This is the port aft quarter of a small boat's equipment deck, bonded to its neighbours along the deck's two centrelines. All places are in mm to port and aft of the deck's centre, on its top face. M3 screws from above hold a strut foot at (122.5, 152) and (147.5, 152), a joint clip at (165, 11) and a pump bracket at (6, 63) and (54, 63). Screws from below pass through to a box at (143, 64.5) and (163, 64.5). Two 6 mm hoses cross at (15, 92) and (45, 92). The foot's sole reaches 174 aft and needs support over all its length, and the hull's side stands 190 to port. The foot brings up to 25 N, and the equipment weighs under 1 kg. The deck is open to rain and spray. Build five a year.

The sole of the strut foot sets the aft edge at 174 mm. To port I stop at 175 mm, which leaves 15 mm to the hull.

The panel is a 4 mm plate with 3 mm ribs, 10 mm deep over all. Ribs run round the edges and across at 112 mm to port and 55 mm aft. The three fore-and-aft ribs make the plate about 2.5 times as stiff for 8% more section. Those on the centrelines also give the adhesive a face 10 mm deep.

Each screw has a 10 mm boss through the full depth. Screws from above get 4 mm holes for M3 inserts, and those from below pass 3.4 mm holes. The hoses have 9 mm holes with eased top edges.

I print it in PETG with the top face down and the ribs upward, so nothing needs support.

CAD program (FreeCAD, mm):

```python
"""Deck port aft."""

import math
import FreeCAD as App
import Part
from FreeCAD import Vector

CLEAR = {2: 2.4, 3: 3.4, 4: 4.5, 5: 5.5}  # clearance holes by thread
LEAD_IN = 0.5
AFT_TUBE_Y, TUBE_Z = 194, 158
DECK_Y, DECK_Z = 408, 116
DECK_W, DECK_L, DECK_R, DECK_T = 350, 348, 14, 4
DECK_RIB_H, DECK_RIB_T, DECK_RIB_X, DECK_RIB_Y = 10, 3, 112, 55
DECK_BOSS_D = 10
CLIP_X = 165
CLIP_PITCH = 22
STRUT_X, STRUT_ANGLE = 135, 40
STRUT_REACH = (TUBE_Z - DECK_Z) / math.tan(math.radians(STRUT_ANGLE))
FOOT_SCREW = (12.5, 12)
PUMP_BOX_AT = (-30, 343)
BOARD_BOX_AT = (-153, 343.5)
BOARD_BOX_SCREWS = ((-10, 0), (10, 0))  # from under the deck into blind bosses
HOSE_D = 6
PUMP_FACE = 327
PUMP_HEAD_L = 22
PUMP_TRACK_R = 15
PUMP_HOSE_Y = PUMP_FACE - PUMP_HEAD_L / 2
PUMP_FOOT_SCREW = (24, 18)
DOWN = Vector(0, 0, -1)


def block(x, y, z):
    """A box between three pairs of limits."""
    return Part.makeBox(*(abs(b - a) for a, b in (x, y, z)), Vector(min(x), min(y), min(z)))


def round_corner(shape, x, y, radius):
    """Round the upright edge at x, y."""
    edges = [e for e in shape.Edges if abs(e.CenterOfMass.x - x) < 1e-3 and abs(e.CenterOfMass.y - y) < 1e-3]
    return shape.makeFillet(radius, edges)


def boss(at, way, d, length):
    return Part.makeCylinder(d / 2, length, at, way)


def bore(at, way, d, depth, lead_in=0.0):
    hole = boss(at, way, d, depth)
    if lead_in:
        hole = hole.fuse(Part.makeCone(d / 2 + lead_in, d / 2, lead_in, at, way))
    return hole


def shifted(origin, points):
    return [(origin[0] + x, origin[1] + y) for x, y in points]


PUMP_LEGS = (PUMP_BOX_AT[0] + PUMP_TRACK_R, PUMP_BOX_AT[0] - PUMP_TRACK_R)  # inlet, outlet
ON_DECK = {  # where screws go into the deck's inserts
    "feet": [(-STRUT_X + k * FOOT_SCREW[0], AFT_TUBE_Y + STRUT_REACH + FOOT_SCREW[1]) for k in (-1, 1)],
    "clips": [(-CLIP_X, DECK_Y - CLIP_PITCH / 2)],
    "pump": [(PUMP_BOX_AT[0] + x * PUMP_FOOT_SCREW[0], PUMP_FACE + PUMP_FOOT_SCREW[1]) for x in (-1, 1)],
}
UNDER_DECK = {"Board": shifted(BOARD_BOX_AT, BOARD_BOX_SCREWS)}  # where screws pass up through it
DECK_WAYS = [((x, PUMP_HOSE_Y), HOSE_D + 3) for x in PUMP_LEGS]

xs, ys = (-DECK_W / 2, 0), (-DECK_L / 2, 0)
part = round_corner(block(xs, ys, (-DECK_RIB_H, 0)), xs[0], ys[0], DECK_R)

# bays between the ribs
bay_xs = (
    (xs[0] + DECK_RIB_T, -DECK_RIB_X - DECK_RIB_T / 2),
    (-DECK_RIB_X + DECK_RIB_T / 2, -DECK_RIB_T),
)
bay_ys = (
    (ys[0] + DECK_RIB_T, -DECK_RIB_Y - DECK_RIB_T / 2),
    (-DECK_RIB_Y + DECK_RIB_T / 2, -DECK_RIB_T),
)
bays = [block(x, y, (-DECK_RIB_H, -DECK_T)) for x in bay_xs for y in bay_ys]
bays[0] = round_corner(bays[0], bay_xs[0][0], bay_ys[0][0], DECK_R - DECK_RIB_T)
part = part.cut(bays)

screws = [
    (Vector(x, y - DECK_Y, 0), d)
    for groups, d in ((ON_DECK, 4), (UNDER_DECK, CLEAR[3]))
    for group in groups.values()
    for x, y in group
]
part = part.multiFuse([boss(at, DOWN, DECK_BOSS_D, DECK_RIB_H) for at, _ in screws]).removeSplitter()
holes = [bore(at, DOWN, d, DECK_RIB_H) for at, d in screws]
holes += [bore(Vector(x, y - DECK_Y, 0), DOWN, d, DECK_RIB_H, LEAD_IN) for (x, y), d in DECK_WAYS]
part = part.cut(holes)

result = part.removeSplitter()
Part.show(result)
```
